A toy robot's white ABS shoulder cap needs a red field on its rear face, with a sharp colour edge. 100,000 a year.

Datum: the arm's lift axis, which runs fore and aft; x outward, z up, y forward.

- The cap is convex. Its surface lies about 14 mm behind the datum at mid-height and curves over the top to a seam at y = 0.
- A border 0.9 mm high frames the field. Its inner corners, in (x, z), are (−6.5, −5.3), (6, −5.3), (6.6, 18) and (−8.3, 18); the two lower ones are rounded 5 and 4 mm. The field is open at the seam, where a matching red panel on the cap's front half meets it flush and covers that end.
- Two 2.1 mm holes pass through the cap's 1.6 mm wall at (−4.3, 7) and (2.3, 7).
- A screw with a 4.4 mm head sits in a recess at (0, 0) and must stay reachable.
- Indoor play; fingernails will try the edges.

The job is colour, so I want the edge made by a tool and not by a mask. A red ABS moulding does that, and ABS cements well to the ABS cap.

The panel is a shell 1.1 mm thick that follows the cap's curve, with 0.1 mm left under it for cement. Its face then stands 1.2 mm above the cap and 0.3 mm above the border, which hides most of the edge from fingernails. The sides narrow by 0.7° away from the seam, so the panel drops into its frame and leaves the mould freely.

Two 2 mm pegs place it while the cement sets. They reach 1.6 mm into the cap, about the thickness of its wall, so they stay clear of the arm inside. A hole of about 5 mm over the screw lets the 4.4 mm head and the driver pass, so the shoulder can be opened without prising the panel off.

The part in CadQuery (millimetres):

```python
"""Right shoulder insert rear."""

import math
import cadquery as cq

DRAFT = 1.5
RIB_DRAFT = 0.7
FAR = 34  # beyond every skin
TRIM, CEMENT = 1.1, 0.1  # a trim panel, and the cement under it
PEG_D, PEG_L = 2, 1.6  # pegs of the trim panels
RECESS_D = 4.7
CAP = ((-12, -13.5, 12.8, -13, 13, 2.5), (-5, -14.8, 14.3, -14.3, 15, 2.5), (3, -14.5, 14.5, -14.3, 15.5, 2.5), (9, -12.5, 13.7, -12.5, 14.3, 2.4),
       (13, -9, 11, -9.5, 11.5, 2.3), (15, -4, 6, -5.5, 7, 2))
CAP_EDGE = (1.5, 0)
SHOULDER_PANEL, SHOULDER_PEGS = [(-6.5, -5.3, 5), (6, -5.3, 4), (6.6, 18), (-8.3, 18)], [(-4.3, 7), (2.3, 7)]


def bisect(places, place):
    """How many of the sorted places lie at or before a place."""
    return sum(p <= place for p in places)


def accumulate(steps):
    """The running total of the steps, from 0."""
    totals = [0]
    for step in steps:
        totals.append(totals[-1] + step)
    return totals


def contour(rows, edge, inset):
    """The skin's rows, closely set on curves that never overshoot them, and moved inward by inset."""
    steps = [math.hypot(b[0] - a[0], max(abs(q - p) for p, q in zip(a[1:5], b[1:5]))) for a, b in zip(rows, rows[1:])]
    rates = [[(q - p) / h for p, q in zip(a, b)] for a, b, h in zip(rows, rows[1:], steps)]
    inner = [[2 * p * q / (p + q) if p * q > 0 else 0 for p, q in zip(a, b)] for a, b in zip(rates, rates[1:])]
    slopes = [rates[0], *inner, rates[-1]]
    fine = []
    for k, h in enumerate(steps):
        count = math.ceil(h * 8)
        for t in (i / count for i in range(count + (k == len(steps) - 1))):
            weights = (1 + 2 * t) * (1 - t) ** 2, t * (1 - t) ** 2 * h, t * t * (3 - 2 * t), t * t * (t - 1) * h
            fine.append([sum(w * v for w, v in zip(weights, values)) for values in zip(rows[k], slopes[k], rows[k + 1], slopes[k + 1])])
    first, last, inward = rows[0][0], rows[-1][0], (0, 1, -1, 1, -1, 0)
    for row in fine:
        for radius, left in zip(edge, (row[0] - first, last - row[0])):
            if left < 0.94 * radius:
                drop = radius - math.sqrt(radius**2 - (0.94 * radius - left) ** 2)
                row[:] = [v + way * drop for v, way in zip(row, inward)]
    if not inset:
        return fine
    places, moved, count = [row[0] for row in fine], [], math.ceil((last - first) * 6)
    margin = inset if inset > 0 else 0.9 * inset
    for u in (first + margin + (last - first - 2 * margin) * i / count for i in range(count + 1)):
        near = fine[bisect(places, u - abs(inset)):bisect(places, u + abs(inset))] or [fine[min(bisect(places, u), len(fine) - 1)]]
        reach = [math.copysign(math.sqrt(max(inset**2 - (row[0] - u) ** 2, 0)), inset) for row in near]
        pick = max if inset > 0 else min
        row = [u, *(inward[i] * pick(inward[i] * r[i] + d for r, d in zip(near, reach)) for i in range(1, 5)), near[len(near) // 2][5]]
        if min(row[2] - row[1], -2 * row[3], 2 * row[4]) > 1.5:
            moved.append(row)
    return moved


def body(inset=0.0):
    """The rear half of the cap's skin, moved inward by inset. It leans in by the draft."""
    fine = contour(CAP, CAP_EDGE, inset)
    run = accumulate(math.hypot(b[0] - a[0], 1.2 * max(abs(q - p) for p, q in zip(a[1:5], b[1:5]))) for a, b in zip(fine, fine[1:]))
    count, slope = min(max(round(run[-1] / 2.6), 14), 32), math.tan(math.radians(DRAFT))
    sections = []
    for k in range(count + 1):
        i = min(bisect(run, run[-1] * k / count), len(run) - 1)
        t = (run[-1] * k / count - run[i - 1]) / (run[i] - run[i - 1])
        x, z0, z1, y0, y1, full = (p + (q - p) * t for p, q in zip(fine[i - 1], fine[i]))
        high, crest, power = -y0, (z0 + z1) / 2, 2 / full
        tilt = slope * (max(1 - 4 * k / count, 0) - max(4 * k / count - 3, 0))
        lean, arc = min(slope * high, 0.1 * (z1 - z0)), []
        for j in range(201):
            half = z1 - crest if j < 100 else z0 - crest
            rise, out = math.sin(min(j, 200 - j) * math.pi / 200) ** power, math.sin(abs(j - 100) * math.pi / 200) ** power
            arc.append(cq.Vector(x + tilt * high * rise, -high * rise, crest + (half - math.copysign(lean, half) * rise) * out))
        along = accumulate((b - a).Length for a, b in zip(arc, arc[1:]))
        points = [arc[0]]
        for s in (along[-1] * n / 12 for n in range(1, 12)):
            j = bisect(along, s) - 1
            points.append(arc[j] + (arc[j + 1] - arc[j]) * ((s - along[j]) / (along[j + 1] - along[j])))
        points.append(arc[-1])
        ways = [cq.Vector(way * tilt * high, -way * high, -lean).normalized() * (along[-1] / 12) for way in (1, -1)]
        curve = cq.Edge.makeSpline(points, tangents=ways, parameters=list(range(13)), scale=False)
        sections.append(cq.Wire.assembleEdges([curve, cq.Edge.makeLine(points[-1], points[0])]))
    # the curved cover is the largest face; flat faces close it at the seam and at both ends
    cover = max(cq.Solid.makeLoft(sections).Faces(), key=lambda f: f.Area())
    edges = sorted(cover.Edges(), key=lambda e: abs(e.positionAt(0.5).y))
    chords = [cq.Edge.makeLine(e.positionAt(0), e.positionAt(1)) for e in edges[2:]]
    loops = [edges[:2] + chords, *([e, chord] for e, chord in zip(edges[2:], chords))]
    flats = [cq.Face.makeFromWires(cq.Wire.assembleEdges(loop)) for loop in loops]
    return cq.Solid.makeSolid(cq.Shell.makeShell([cover, *flats]))


def outline(corners, level, grow=0.0):
    """A closed wire at y = level through corners (x, z) or (x, z, radius), moved outward by grow."""
    points = [cq.Vector(*c[:2]) for c in corners]
    runs = []
    for k, corner in enumerate(corners):
        before, after = (points[k] - points[k - 1]).normalized(), (points[(k + 1) % len(points)] - points[k]).normalized()
        bend = math.atan2(before.cross(after).z, before.dot(after))
        tip = points[k] + (before + after).cross(cq.Vector(0, 0, 1)) * (grow / (1 + math.cos(bend)))
        if len(corner) == 2:
            runs.append([tip])
        else:
            radius = corner[2] + grow
            leg, dip = radius * math.tan(bend / 2), radius / math.cos(bend / 2) - radius
            runs.append([tip - before * leg, tip + (after - before).normalized() * dip, tip + after * leg])
    edges = []
    for run, following in zip(runs, runs[1:] + runs[:1]):
        if len(run) == 3:
            edges.append(cq.Edge.makeThreePointArc(*run))
        edges.append(cq.Edge.makeLine(run[-1], following[0]))
    return cq.Wire.assembleEdges(edges).moved(cq.Workplane("XZ", origin=(0, level, 0)).plane.location)


def depth(skin, at):
    """How far from the seam a skin lies over a place."""
    x, z = at
    line = cq.Edge.makeLine(cq.Vector(x, 1, z), cq.Vector(x, -FAR, z))
    return max(-v.Y for v in line.intersect(skin).Vertices())


def cutter(corners):
    """An outline that narrows away from the seam."""
    start, end = 0.6, -FAR
    narrower = -(start - end) * math.tan(math.radians(RIB_DRAFT))
    return cq.Solid.makeLoft([outline(corners, start), outline(corners, end, narrower)], True)


def peg(at, diameter, start, end):
    """A pin with a lead-in at its end."""
    return (
        cq.Workplane("XZ", origin=(at[0], start, at[1]))
        .circle(diameter / 2)
        .extrude(start - end)
        .faces(">Y")
        .chamfer(0.3)
    )


def make_right_shoulder_insert_rear():
    part = (
        cq.Workplane(obj=body(-CEMENT - TRIM))
        .intersect(cq.Workplane(obj=cutter(SHOULDER_PANEL)))
        .cut(cq.Workplane(obj=body(-CEMENT)))
    )
    skin = body()
    for at in SHOULDER_PEGS:
        level = depth(skin, at)
        part = part.union(peg(at, PEG_D, -(level + 0.8), -(level - PEG_L)))
    radius, length = (RECESS_D + 0.2) / 2, FAR - 10
    recess = cq.Solid.makeCone(
        radius, radius + length * math.tan(math.radians(RIB_DRAFT)), length, cq.Vector(0, -10, 0), cq.Vector(0, -1, 0)
    )
    return part.cut(cq.Workplane(obj=recess))


result = make_right_shoulder_insert_rear()
```
